This part holds a side thruster's arm on the frame of a submersible.

The datum is the frame's outer side, midway between two horizontal rails. The rails are 20 mm square tubes with centres 42.5 mm above and below it. M5 bolts cross each rail 26 mm fore and aft of the datum.

The arm ends in a flat tongue, 9 mm thick in height and 34 mm wide fore and aft, centred on the datum. Its tip stands 6 mm out from the rails. Two 4.5 mm holes run vertically through it, 14 mm out from the rails and 17 mm apart.

The thruster pushes up to 65 N, fore or aft, 120 mm out from the rails. The arm must come off with one key, with no nut to hold under water-stiff cables. Two a year, always wet.

A plate has to span both rails, and something on it must grip the tongue. I make them one piece, milled from 6061-T6 flat bar, so there is no weld to distort the fork.

The plate is 105 x 78 x 6 mm, enough to cover both rails' full width. Its four 5.5 mm holes share the moment: 65 x 120 = 7.8 N m over 52 mm and two rails is 75 N a bolt.

The fork's cheeks are 34 mm wide, 15 mm high and 8 mm thick, with a 9.1 mm gap, so two M4 screws close them on the tongue. One cheek has clearance holes and the other is tapped, which does away with nuts. At the cheeks' root, 65 x 114 = 7.4 N m on 3,060 mm³ gives 2.4 MPa. Small chamfers lead the tongue in.

Two 46 x 15 mm slots beside the fork take out 21 g. The plate is anodised.

The part in FreeCAD (millimetres):

```python
"""Side mount. The origin is the datum on the frame's outer side; x points up, y fore and aft, z out to the thruster."""

import FreeCAD as App
import Part
from FreeCAD import Vector

CLEAR = {3: 3.4, 4: 4.5, 5: 5.5, 12: 12.2}  # clearance holes; those for M4 and M5, used here, are to ISO 273
TOP_Z = 392
AFT_Z = 307
BOW_POST_L = TOP_Z - AFT_Z
MOUNT_T, FORK_H, FORK_HALF, FORK_SCREW = 6, 15, 12.5, 8
TONGUE_T = 9
FORK_GAP = TONGUE_T + 0.1
FORK_T = FORK_HALF - FORK_GAP / 2
ARM_W = 34
MOUNT_EDGE = 10
SIDE_MOUNT_W = 78
HOLE_PITCH = 26
MOUNT_SLOT, MOUNT_SLOT_Z = (46, 15), 27


def corners(size):
    return [(a * size[0] / 2, b * size[1] / 2) for a in (-1, 1) for b in (-1, 1)]


def through(at, along, d, length):
    """A cutter that runs 1 mm past both ends of a hole of that length."""
    along = Vector(*along)
    return Part.makeCylinder(d / 2, length + 2, Vector(*at) - along, along)


def slot_cutter(x, size):
    """A slot along y, centred on (x, 0), through the plate."""
    r = size[1] / 2
    h = size[0] / 2 - r
    a, b = Vector(x + r, -h, -1), Vector(x + r, h, -1)
    c, d = Vector(x - r, h, -1), Vector(x - r, -h, -1)
    outline = Part.Wire([
        Part.LineSegment(a, b).toShape(),
        Part.Arc(b, Vector(x, h + r, -1), c).toShape(),
        Part.LineSegment(c, d).toShape(),
        Part.Arc(d, Vector(x, -h - r, -1), a).toShape(),
    ])
    return Part.Face(outline).extrude(Vector(0, 0, MOUNT_T + 2))


FORK_BOLT_Y = ARM_W / 4
FORK_HOLES = [through((FORK_HALF, y, MOUNT_T + FORK_SCREW), (-1, 0, 0), CLEAR[4], FORK_T) for y in (-FORK_BOLT_Y, FORK_BOLT_Y)]
# tapped M4, at the thread's nominal diameter
FORK_HOLES += [through((-FORK_HALF, y, MOUNT_T + FORK_SCREW), (1, 0, 0), 4, FORK_T) for y in (-FORK_BOLT_Y, FORK_BOLT_Y)]
SIDE_MOUNT_BOLTS = corners((BOW_POST_L, 2 * HOLE_PITCH))
SIDE_MOUNT_L = BOW_POST_L + 2 * MOUNT_EDGE

plate = Part.makeBox(SIDE_MOUNT_L, SIDE_MOUNT_W, MOUNT_T, Vector(-SIDE_MOUNT_L / 2, -SIDE_MOUNT_W / 2, 0))
plate = plate.makeFillet(2, [e for e in plate.Edges if abs(e.CenterOfMass.z - MOUNT_T / 2) < 0.001])

cutters = [slot_cutter(x, MOUNT_SLOT) for x in (-MOUNT_SLOT_Z, MOUNT_SLOT_Z)]
cutters += [through((x, y, 0), (0, 0, 1), CLEAR[5], MOUNT_T) for x, y in SIDE_MOUNT_BOLTS]
plate = plate.cut(cutters)

forks = [Part.makeBox(FORK_T, ARM_W, FORK_H, Vector(x, -ARM_W / 2, MOUNT_T)) for x in (-FORK_HALF, FORK_GAP / 2)]
plate = plate.multiFuse(forks).removeSplitter()

fork_mouth = [
    e for e in plate.Edges
    if abs(e.CenterOfMass.z - MOUNT_T - FORK_H) < 0.001 and abs(abs(e.CenterOfMass.x) - FORK_GAP / 2) < 0.001
]
plate = plate.makeChamfer(0.5, fork_mouth)
plate = plate.cut(FORK_HOLES)

result = plate
Part.show(result)
```
